Three wires run along the top of each quadcopter arm to its motor, where branches and propeller fragments can cut them. Design a cover for them.

Datum: the motor's axis, on the arm's top face; x outward along the arm, z up.

- Arm: 5.5 mm thick, with broken edges. Its half width is 6.7 mm at x = -18, 5.0 at -27 and 6.1 at -64.
- Motor: up to 30 mm across, turning just above the arm.
- The frame's plates begin at x = -76; the wires need a gap there to leave the cover.
- Wires: three, 2 mm across, side by side.
- It is pushed on from above and pulled off by hand for repairs, with no fasteners and no holes in the arm.
- Nothing may stand below the arm.
- 20,000 a year.

With no screws allowed, the cover has to cling, so it is a TPU channel whose skirts are pushed apart by the arm. At 20,000 a year it is injection moulded.

Free, each skirt stands 0.5 mm inside the arm's flank at the top and 0.8 mm lower down. A lead-in over the last 1.5 mm opens 0.1 mm beyond the flank, so the cover starts on easily. The skirts follow the arm's waist, which also stops it from sliding along. They are 4.7 mm deep and end 0.8 mm above the arm's lower edge.

The tunnel is 7.2 mm wide at its roof and 3.8 mm high inside, for three wires that need 6 x 2 mm. Its wall is 1.2 mm.

The cover runs from x = -64 to an end curved about the motor's axis at 19 mm radius, 4 mm clear of the largest motor. The grip after long use is still to be tested.

The part in build123d (millimetres):

```python
"""Wire cover."""

import math
from build123d import *

DRAFT = 1.5
SHUT_OFF = 3  # the draft of faces with an opening, where the mould's halves meet
EDGE_BREAK = 0.2
SHANK = [(-12.5, 9, 8), (-22.5, 4.9, 22), (-68, 6.2, 100)]
ROOT_SHOULDER = (-83, 8.6, 2.5)
COVER_FROM = -64.3
COVER_TO = -17.8
COVER_END_R = 19.2
COVER_WALL = 1.2
COVER_LEDGE = 1.6
COVER_SKIRT = 4.7
COVER_OUT = 0.9  # a free skirt's outside, beyond the arm's flank
COVER_GRIP = (0.5, 0.8)  # a free skirt stands so far inside the arm's flank, at the ledge and at its lip
COVER_MOUTH = 0.1  # the lead-in opens so far beyond the flank
COVER_LEAD = 1.5  # the lead-in's height
TUNNEL_W = 9.6
TUNNEL_H = 5
STANDING = (Align.CENTER, Align.CENTER, Align.MIN)


def flipped(corners, sx=1, sy=1):
    return [(sx * x, sy * y, r) for x, y, r in corners]


def whole(half):
    """The corners of an outline that is symmetric about the y axis."""
    return half + flipped([c for c in reversed(half) if c[0]], sx=-1)


def blends(corners):
    """Anticlockwise round an outline, each corner's arc: its start, end, centre and radius (negative if hollow)."""
    if sum(a[0] * b[1] - b[0] * a[1] for a, b in zip(corners, corners[1:] + corners[:1])) < 0:
        corners = corners[::-1]
    points, arcs = [Vector(x, y) for x, y, _ in corners], []
    for k, corner in enumerate(points):
        come, go = (corner - points[k - 1]).normalized(), (points[(k + 1) % len(points)] - corner).normalized()
        turn = math.atan2(come.cross(go).Z, come.dot(go))
        radius = math.copysign(corners[k][2], turn)
        leg = radius * math.tan(turn / 2)
        start = corner - come * leg
        arcs.append((start, corner + go * leg, start + Vector(-come.Y, come.X) * radius, radius))
    return arcs


def rounded(corners, plane=Plane.XY):
    """A sketch of the outline through the corners, each with its radius."""
    arcs = blends(corners)
    with BuildSketch(plane) as sketch:
        with BuildLine():
            for before, (start, end, _, radius) in zip(arcs[-1:] + arcs, arcs):
                Line(before[1], start)
                if radius:
                    RadiusArc(start, end, -radius)
        make_face()
    return sketch.sketch


def lean(height, angle=DRAFT):
    return height * math.tan(math.radians(angle))


def waist(z, away):
    """The arm's shank at height z, with both its sides moved out by `away`."""
    side = [(x, y + away, r) for x, y, r in [(*SHANK[0][:2], 0), *SHANK[1:], (*ROOT_SHOULDER[:2], 0)]]
    return rounded(side + flipped(side[::-1], sy=-1), Plane.XY.offset(z))


def roof(width, low, high):
    """A sketch of the tunnel's section, `width` across at the top, beyond the cover's inner end."""
    corners = [(width / 2 + lean(high - low), low, 0), (width / 2, high, EDGE_BREAK)]
    return rounded(whole(corners), Plane.YZ.offset(ROOT_SHOULDER[0]))


def cover_body():
    """The wire cover's outside."""
    height = COVER_SKIRT + TUNNEL_H
    with BuildPart() as body:
        # skirts and ledge follow the arm's waist
        loft([waist(-COVER_SKIRT, COVER_OUT + lean(COVER_SKIRT)), waist(COVER_LEDGE, COVER_OUT - lean(COVER_LEDGE))], ruled=True)
        extrude(roof(TUNNEL_W, 0, TUNNEL_H), SHANK[0][0] - ROOT_SHOULDER[0])
        with BuildSketch(Plane.XZ):
            Polygon((COVER_FROM, -COVER_SKIRT), (COVER_TO, -COVER_SKIRT), (COVER_TO, TUNNEL_H),
                    (COVER_FROM + lean(height, SHUT_OFF), TUNNEL_H), align=None)
        extrude(amount=2 * TUNNEL_W, both=True, mode=Mode.INTERSECT)
        # the end clears the motor's bell
        with Locations((0, 0, -COVER_SKIRT)):
            Cone(COVER_END_R, COVER_END_R + lean(height, SHUT_OFF), height, align=STANDING, mode=Mode.SUBTRACT)
    return body.part


ledge, lip = COVER_GRIP
inside = [(0, -ledge), (COVER_LEAD - COVER_SKIRT, -lip), (-COVER_SKIRT, COVER_MOUTH)]
with BuildPart() as cover:
    add(cover_body())
    # room for the arm; the skirts toe in, and have a lead-in
    loft([waist(*row) for row in inside], ruled=True, mode=Mode.SUBTRACT)
    # tunnel for the motor's three wires
    extrude(roof(TUNNEL_W - 2 * COVER_WALL, -COVER_WALL, TUNNEL_H - COVER_WALL), -ROOT_SHOULDER[0], mode=Mode.SUBTRACT)

result = cover.part
```
